Needed: the ornamented top panel of a singing bird box, 120 a year. Datum is the box centre, with heights from the table.
- It lies in a rim recess of 99 x 62 mm, corners R2.7, 0.5 mm deep, with a 1 mm ledge. The rim's top face is at 38.5.
- A grille at 40.5 to 41.3 must show through it: an oval of 43.8 x 33.8 mm, cut straight 15.2 mm behind centre.
- The closed lid is an oval of 46.4 x 36.8 mm, cut straight 16.3 mm behind centre. Its underside is at 42.4 and must lie over plain metal.
- The lid's arm, 3 mm wide on the centre line, passes the rear edge back to y = 17.4 as it swings.
- The panel should look like chased silver and be light.

The panel has to climb from the rim at 38.5 to just under the lid, and carry relief on the way. Pressed nickel silver sheet, 0.5 mm thick, does both in one piece, fills the recess flush and takes silver plate.

The outline is 98.9 x 61.9 mm, which leaves 0.05 mm all round for solder. From the rim the sheet rises 3.6 mm in a cove 13 mm wide, to 42.1 at the opening: 0.3 mm under the lid, with its own underside 0.3 mm above the grille.

The opening is 44.4 x 34.4 mm, cut straight at 15.5, so the grille shows whole. A notch 4 mm wide reaches back to 17.6 and clears the arm by 0.5 mm a side and, as it swings, by 0.2 mm behind.

Ornament stays off both edges. The outer 1.5 mm is plain for the soldered seat, and the wreath starts outside the lid's edge, so the lid closes over smooth metal.

CAD program (build123d, mm):

```python
"""Top."""

import math
from bisect import bisect
from functools import cache
from heapq import heappop, heappush
from build123d import *
from build123d.topology import SkipClean
from build123d.topology.one_d import BRepBuilderAPI_MakeEdge, TopoDS_Wire
from build123d.topology.two_d import BRep_Builder, BRepBuilderAPI_MakeFace, TopoDS_Shell

def polar(radius, angle, centre=(0, 0)):
    return (centre[0] + radius * math.cos(math.radians(angle)), centre[1] + radius * math.sin(math.radians(angle)))


BODY_L, BODY_W, BODY_R = 99, 62, 2.7
RIM_TOP = 38.5
SHEET = 0.5
OVAL, OVAL_BACK, DECK, COVE = (22.2, 17.2), 15.5, 42.1, 13
TOP_PITCH, TOP_LANDS, LAND_FACET = 0.25, (1.5, 0.7), 1  # the top's grid; the plain lands inside its edge and round its oval, and the facets along them
TAB_GAP = (4, 17.6)  # the notch for the lid's tab: width, and how far back it goes
PITCH, FOOT = 0.2, 0.15  # the grid where no other is given, and the flare at the foot of each stroke
COARSE = (0.14, 0.25)
SOLDER = 0.05
SCROLLS = [  # acanthus scrolls, some of which frame the top; u runs from the corner inward
    (0.8, (15, 20, 0.4), (14.7, 25, 0.5), (13, 29, 0.7), (9.5, 30.8, 0.6), (6.2, 29.3, 0.7), (5.3, 26, 0.9), (6.7, 23.2, 0.7), (9.2, 22.7, 0.6), (10.6, 24.5, 0.6), (9.5, 26, 0.5)),
    (1.2, (8.6, 24.6, 1.6)),
    (0.7, (14.5, 24, 0.4), (13.1, 26.3, 0.9), (12, 28, 0.5)),
    (0.7, (12.5, 29.2, 0.4), (10, 29.3, 0.8), (8.5, 28.2, 0.6)),
    (0.9, (7.5, 30.8, 0.4), (4.6, 29.9, 0.8), (3, 30.5, 1.2), (2.5, 31.6, 0.5)),
    (0.7, (4.7, 28.5, 0.4), (4.1, 25.5, 0.5), (2.8, 23.8, 0.9)),
    (1.2, (16, 13, 1.1), (15.9, 15.5, 1.7), (15.9, 18.5, 1.3), (16, 20, 0.4)),
    (-0.4, (16, 14, 0.3), (15.8, 17, 0.4)),
    (0.8, (14.9, 16, 0.6), (14.2, 19.3, 0.7), (13, 21, 0.8), (12, 20.6, 0.8)),
    (0.6, (14.3, 14.5, 0.4), (13.3, 17.3, 0.5), (12.6, 18.5, 0.5)),
    (0.7, (16.3, 12, 0.6), (17.3, 8.7, 0.5), (20, 5.7, 0.5), (24.5, 4.3, 0.4), (31.5, 4.2, 0.4)),
    (0.7, (21.5, 5, 0.4), (16.5, 8.2, 0.5), (12.8, 10.8, 0.9), (10.9, 11.8, 0.4)),
    (0.9, (20.5, 5, 0.4), (16.5, 6.8, 0.9), (13.9, 7.4, 1.2), (12, 7.3, 0.4)),
    (0.6, (23.5, 4.3, 0.4), (19, 4.8, 0.6), (16.9, 5.2, 0.6)),
    (0.9, (7, 11.3, 0.4), (4.9, 9.5, 0.8), (4.9, 6.4, 0.9), (7.2, 4.7, 0.7), (9.7, 5.1, 0.8), (9.8, 6.8, 1.2)),
    (0.8, (6, 10, 0.4), (6, 7.8, 0.8), (6.7, 6.7, 0.5)),
    (0.6, (4.8, 10.5, 0.4), (3.5, 7.2, 0.4), (2.1, 5.6, 0.7)),
    (0.5, (8.6, 22, 0.4), (8.7, 16.5, 0.4)),
    (0.5, (7.8, 22.3, 0.4), (5.9, 19, 0.4)),
    (0.8, (5.8, 19.6, 0.4), (5, 19, 0.9), (4.9, 18.2, 0.4)),
    (0.8, (7.3, 17.9, 0.4), (6.3, 17.5, 0.8), (5.4, 17.4, 0.4)),
    (0.7, (8.2, 14.5, 0.6), (7.8, 15.6, 0.8), (7.8, 16.7, 0.3)),
    (0.7, (9.4, 14.5, 0.6), (10, 15.6, 0.8), (10.6, 16.6, 0.3)),
    (0.6, (9, 10.8, 0.4), (9.2, 9.6, 0.7), (9.5, 8.8, 0.3)),
    (1.3, (7.8, 13.2, 1.4)), (-0.5, (7.8, 13.2, 0.6)), (1.3, (10.1, 13.5, 1.4)), (-0.5, (10.1, 13.5, 0.6)), (1, (9.1, 11.5, 1)),
    (1.1, (4.1, 16.2, 1.1)), (-0.4, (4.1, 16.2, 0.5)), (1.4, (0.9, 15.2, 2.3)), (-0.4, (2, 15.2, 0.5)), (0.8, (0.9, 18, 1.3)), (0.8, (0.9, 12.3, 1.3)), (0.7, (3.4, 14.2, 0.7), (4.1, 12.9, 0.4)),
    (0.9, (30.5, 4.4, 0.4), (26, 5.3, 0.5), (22.6, 8, 0.7), (22, 11.4, 0.7), (23.8, 12.9, 0.6), (25.7, 11.8, 1.4), (25.8, 9.9, 0.5)),
    (0.8, (26.5, 4.7, 0.4), (23.5, 5.9, 0.8), (21.4, 7.5, 0.5)),
    (0.7, (26.8, 5.3, 0.4), (25.4, 7, 0.8), (24.6, 8.7, 0.4)),
    (0.7, (30.8, 4.9, 0.4), (28.8, 5.8, 0.8), (27.6, 7.1, 0.4)),
]
CHERUB = [  # seated: head and curls, body, arms, drapery, legs
    (2.7, (0.3, 29.5, 3.6)), (2.6, (0.2, 27.5, 2.4), (0.2, 26.2, 1.7)), *((2.1, (*polar(2.7, a, (0.3, 29.6)), 1.2)) for a in range(-30, 220, 35)), (2.8, (-0.8, 30.6, 1.3)), (2.8, (1.4, 30.4, 1.3)),
    (1.8, (0.4, 23, 3), (1.2, 19.5, 3.4), (1.2, 16.4, 3.6)),
    (2.6, (-2.4, 22.9, 1.9), (-1.2, 20.8, 1.6), (0.6, 19.3, 1.4)), (2.7, (0.8, 19.3, 1.4), (2.8, 20.9, 1.3), (4.3, 22.8, 1), (4.7, 24.6, 1.3)),
    (1.6, (-5.5, 13.2, 1), (-4.8, 14.3, 1.1), (-2.4, 14.3, 1.1), (-0.6, 13.2, 0.9)), (1.7, (-0.4, 13.4, 0.9), (2, 14.9, 1.1), (4.6, 14.6, 1.2)), (1, (5, 13.4, 1.2), (7.3, 13.4, 1.1), (8.2, 15.2, 1.1), (7.2, 16.6, 1), (6, 16, 0.8)),
    (2.8, (-3, 12.2, 2), (-3.5, 10.8, 2)), (2.1, (-3.5, 10.5, 1.8), (-3.4, 8.2, 1.6), (-3, 5, 1)), (1.5, (-3, 5, 1), (-3.4, 3.7, 1.2)),
    (2.8, (2.5, 12.8, 2), (1.6, 11.2, 1.9)), (2, (1.5, 11, 1.7), (1.2, 8.2, 1.5), (0.6, 5.2, 1)), (1.4, (0.6, 5.2, 1), (0.5, 3.9, 1.2)),
]
GARLAND = [  # on the top, before and behind the oval
    (0.8, (1.2, 23.5, 1.2)), (0.7, (0, 26.6, 1.3)), (0.7, (3.8, 25.6, 1.1)),
    (0.7, (2, 28.3, 0.4), (6, 28.3, 0.6), (9, 26, 0.7), (8, 23.6, 0.6), (6.2, 23.6, 0.8)),
    (0.7, (10, 28.3, 0.4), (14, 26.5, 0.6), (18, 23, 0.9), (21, 20.5, 0.4)),
    (0.6, (11, 24.5, 0.4), (13.5, 22.6, 0.8), (16, 21.2, 0.4)),
    (0.7, (25, 24, 0.4), (27.5, 17, 0.7), (28, 10, 0.9), (27.4, 5, 0.4)),
    (0.7, (24, 23, 0.4), (24.5, 17.5, 0.8), (25, 13.5, 0.4)),
    (0.7, (47, 14, 0.4), (46, 8, 0.8), (46.6, 3.5, 0.6), (45, 1.6, 1)),
    (0.8, (44.5, 16, 0.4), (42.6, 11.5, 0.9), (43, 7.5, 0.4)),
]


def beads(points, gap=0.15):
    """Close points on a smooth curve through the given ones."""
    if len(points) == 1:
        return list(points)
    ends, out = [points[0], *points, points[-1]], []
    for a, b, c, d in zip(ends, ends[1:], ends[2:], ends[3:]):
        count = max(round(math.dist(b[:2], c[:2]) / gap), 1)
        for t in (k / count for k in range(count)):
            out.append(tuple(q + t * (r - p + t * (2 * p - 5 * q + 4 * r - s + t * (3 * (q - r) + s - p))) / 2 for p, q, r, s in zip(a, b, c, d)))
    return [*out, points[-1]]


def laid(strokes, u=0, v=0, su=1, sv=1, high=1):
    """The strokes scaled or mirrored, then shifted."""
    return [(h * high, *((u + a * su, v + b * sv, w * min(abs(su), abs(sv)) ** 0.5) for a, b, w in points)) for h, *points in strokes]


def steps(start, end, pitch=PITCH):
    count = round((end - start) / pitch)
    return [start + (end - start) * k / count for k in range(count + 1)]


def raised(strokes, us, vs):
    """The ornament's height over each point of the grid."""
    up, down = ([[0.0] * len(vs) for _ in us] for _ in range(2))
    for height, *points in strokes:
        field, widest = up if height > 0 else down, max(p[2] for p in points)
        for u, v, w in beads(points):
            top, reach = abs(height) * (w / widest) ** 0.4, w + FOOT
            for i in range(bisect(us, u - reach), bisect(us, u + reach)):
                for j in range(bisect(vs, v - reach), bisect(vs, v + reach)):
                    field[i][j] = max(field[i][j], top * max(1 - ((us[i] - u) ** 2 + (vs[j] - v) ** 2) / reach ** 2, 0) ** 0.7)
    return [[max(a - b, 0) for a, b in zip(*rows)] for rows in zip(up, down)]


def behind(face, thickness, pitch=PITCH):
    """The back of a sheet that has this face."""
    span = range(-int(thickness / pitch), int(thickness / pitch) + 1)
    ball = [(a, b, math.sqrt(thickness ** 2 - (a * a + b * b) * pitch ** 2)) for a in span for b in span if math.hypot(a, b) * pitch < thickness]
    reach, high = span[-1], len(face[0])
    padded = [row[:1] * reach + row + row[-1:] * reach for row in face[:1] * reach + face + face[-1:] * reach]
    return [list(map(min, *([h - c for h in padded[reach + i + a][reach + b:reach + b + high]] for a, b, c in ball))) for i in range(len(face))]


def net(field, error, fixed=()):
    """Triangles of grid points that follow the field within the error: the fixed points, then the worst, are taken in until none is left."""
    wide, high, across, worst = len(field) - 1, len(field[0]) - 1, {}, []
    turn = lambda a, b, c: (b[0] - a[0]) * (c[1] - a[1]) - (b[1] - a[1]) * (c[0] - a[0])

    def lay(a, b, c):
        across.update({(a, b): c, (b, c): a, (c, a): b})

    def lift(a, b, c):
        del across[a, b], across[b, c], across[c, a]

    def rate(a, b, c):
        (za, zb, zc), area, best = (field[i][j] for i, j in (a, b, c)), turn(a, b, c), (error, None)
        di, dj = ((zb - za) * (c[1] - a[1]) - (zc - za) * (b[1] - a[1])) / area, ((zc - za) * (b[0] - a[0]) - (zb - za) * (c[0] - a[0])) / area
        sides = [(p, q) for p, q in ((a, b), (b, c), (c, a)) if p[0] != q[0]]
        for i in range(min(a, b, c)[0], max(a, b, c)[0] + 1):
            cuts = [p[1] + (q[1] - p[1]) * (i - p[0]) / (q[0] - p[0]) for p, q in sides if (i - p[0]) * (i - q[0]) <= 0]
            for j in range(math.ceil(min(cuts)), math.floor(max(cuts)) + 1):
                if (off := abs(field[i][j] - za - di * (i - a[0]) - dj * (j - a[1])) + ((i, j) in fixed and (i, j) not in (a, b, c))) > best[0]:
                    best = (off, (i, j))
        if best[1]:
            heappush(worst, (-best[0], best[1], a, b, c))

    def fan(p, a, b):
        if d := across.get((b, a)):
            square = lambda q: (q[0] - p[0]) ** 2 + (q[1] - p[1]) ** 2
            if turn(p, a, b) == 0 or square(a) * turn(p, d, b) + square(b) * turn(p, a, d) > square(d) * turn(p, a, b):
                lift(b, a, d)
                return fan(p, a, d) + fan(p, d, b)
        return [(p, a, b)] if turn(p, a, b) else []

    new = [((0, 0), (wide, 0), (wide, high)), ((0, 0), (wide, high), (0, high))]
    while True:
        for corners in new:
            lay(*corners)
            rate(*corners)
        while worst and across.get(worst[0][2:4]) != worst[0][4]:
            heappop(worst)
        if not worst:
            return [(a, b, c) for (a, b), c in across.items() if a < b and a < c]
        _, p, a, b, c = heappop(worst)
        lift(a, b, c)
        new = fan(p, a, b) + fan(p, b, c) + fan(p, c, a)


def faceted(facets):
    """The solid inside flat facets, which share their corners and sides; each runs counterclockwise, seen from outside."""
    corner = cache(lambda point: Vertex(*point).wrapped)
    side = cache(lambda a, b: BRepBuilderAPI_MakeEdge(corner(a), corner(b)).Edge() if a < b else side(b, a).Reversed())
    maker = BRep_Builder()
    maker.MakeShell(shell := TopoDS_Shell())
    for points in facets:
        maker.MakeWire(rim := TopoDS_Wire())
        for a, b in zip(points, points[1:] + points[:1]):
            maker.Add(rim, side(a, b))
        rim.Closed(True)
        maker.Add(shell, BRepBuilderAPI_MakeFace(rim, True).Face())
    shell.Closed(True)
    return Solid(Shell(shell))


def embossed(us, vs, face, back, errors, wrap=Vector, sag=lambda u: 0, fixed=()):
    """The solid between two fields of heights over the grid; wrap bends it, away from the flat by sag."""
    facets, rims = [], []
    for field, error, points, way in zip((face, back), errors, (fixed, ()), (1, -1)):
        triangles = net([[h - 2 * sag(u) for h in row] for u, row in zip(us, field)], error, points)
        spot = {p: tuple(wrap(us[p[0]], vs[p[1]], field[p[0]][p[1]])) for p in set().union(*triangles)}
        facets += [[spot[p] for p in corners[::way]] for corners in triangles]
        rims.append([[spot[p] for p in sorted(spot) if p[k] == end] for k, end in ((0, 0), (0, len(us) - 1), (1, 0), (1, len(vs) - 1))])
    return faceted(facets + [(a + b[::-1])[::way] for a, b, way in zip(*rims, (1, -1, -1, 1))])


def rounded(corners):
    """A face through (x, y) or (x, y, radius of that corner)."""
    spots, marks = [Vector(c[0], c[1]) for c in corners], []
    for k, here in enumerate(spots):
        back, on, radius = (spots[k - 1] - here).normalized(), (spots[(k + 1) % len(spots)] - here).normalized(), (*corners[k], 0)[2]
        half = math.radians(back.get_angle(on)) / 2
        leg = min(radius / math.tan(half), 0.49 * (spots[k - 1] - here).length, 0.49 * (spots[(k + 1) % len(spots)] - here).length)
        marks.append((here + back * leg, here + (back + on).normalized() * leg * (1 - math.sin(half)) / math.cos(half), here + on * leg) if radius else (here,))
    arcs = [Edge.make_three_point_arc(*m) for m in marks if len(m) == 3]
    face = Face(Wire(arcs + [Edge.make_line(a[-1], b[0]) for a, b in zip(marks, marks[1:] + marks[:1])]))
    return face if face.normal_at().Z > 0 else -face


def ease(t):
    t = min(max(t, 0), 1)
    return t * t * (3 - 2 * t)


def outline(inset):
    return rounded([(x * (BODY_L / 2 - inset), y * (BODY_W / 2 - inset), max(BODY_R - inset, 1.6)) for x, y in ((-1, -1), (1, -1), (1, 1), (-1, 1))])


def oval(play=0):
    with BuildSketch() as shape:
        Ellipse(OVAL[0] - play, OVAL[1] - play)
        with Locations((0, OVAL_BACK - play)):
            Rectangle(BODY_L, 10, align=(Align.CENTER, Align.MIN), mode=Mode.SUBTRACT)
    return shape.face()


def top_opening():
    return (oval() + rounded([(-TAB_GAP[0] / 2, 10), (TAB_GAP[0] / 2, 10), (TAB_GAP[0] / 2, TAB_GAP[1], 0.5), (-TAB_GAP[0] / 2, TAB_GAP[1], 0.5)])).face()


def top_relief():
    us, vs = steps(-BODY_L / 2, BODY_L / 2, TOP_PITCH), steps(-BODY_W / 2, BODY_W / 2, TOP_PITCH)
    ring = lambda angle, out, width: (*(f * (half + out) for f, half in zip(polar(1, angle), OVAL)), width)
    wreath = [stroke for a in range(0, 360, 20) for stroke in ((0.7, ring(a + 4, 2.3, 0.5), ring(a + 8, 3.5, 0.5), ring(a + 14, 3.3, 0.6), ring(a + 15.5, 2.3, 0.7)), (0.8, ring(a, 2.8, 0.9)))]
    quarter = laid(SCROLLS[:6], -48, -3.4, 0.9, 1) + laid(SCROLLS[10:14] + SCROLLS[-4:], -46, 32.4, 0.9, -0.9) + laid(GARLAND, su=-1)
    half = quarter + laid(quarter, sv=-1) + laid(CHERUB, -35.5, -19, 1.1, 1, 0.5)  # a child at each end
    ornament = raised(wreath + half + laid(half, su=-1), us, vs)
    beyond = lambda u, v: math.hypot(u, v) * (1 - 1 / max(math.hypot(u / OVAL[0], v / OVAL[1]), 1))
    face = [[RIM_TOP + (DECK - RIM_TOP) * (1 - ease((beyond(u, v) - 0.3) / COVE)) ** 1.4 + h * ease((BODY_W / 2 - 1.6 - abs(v)) / 0.6) * ease((BODY_L / 2 - 1.6 - abs(u)) / 0.6)
             for v, h in zip(vs, row)] for u, row in zip(us, ornament)]
    return us, vs, face, behind(face, SHEET, TOP_PITCH), COARSE


def top_lands():
    """Grid points along both plain lands, so that the relief runs out into them without a sharp ridge."""
    lines = Wire.make_rect(BODY_L, BODY_W), outline(TOP_LANDS[0]).outer_wire(), Edge.make_ellipse(*(half + TOP_LANDS[1] for half in OVAL))
    spots = [line @ t for line in lines for t in steps(0, 1, LAND_FACET / line.length)]
    return {(round((p.X + BODY_L / 2) / TOP_PITCH), round((p.Y + BODY_W / 2) / TOP_PITCH)) for p in spots}


sheet = embossed(*top_relief(), fixed=top_lands())
keep = Face(outline(SOLDER).outer_wire(), [top_opening().outer_wire()])
drop = None

with SkipClean():
    if keep:
        sheet = sheet & Solid.extrude(Pos(0, 0, -10) * keep, (0, 0, 70))
    if drop:
        sheet = sheet.solid() - Solid.extrude(Pos(0, 0, -10) * drop, (0, 0, 70))

result = sheet.solid()
```
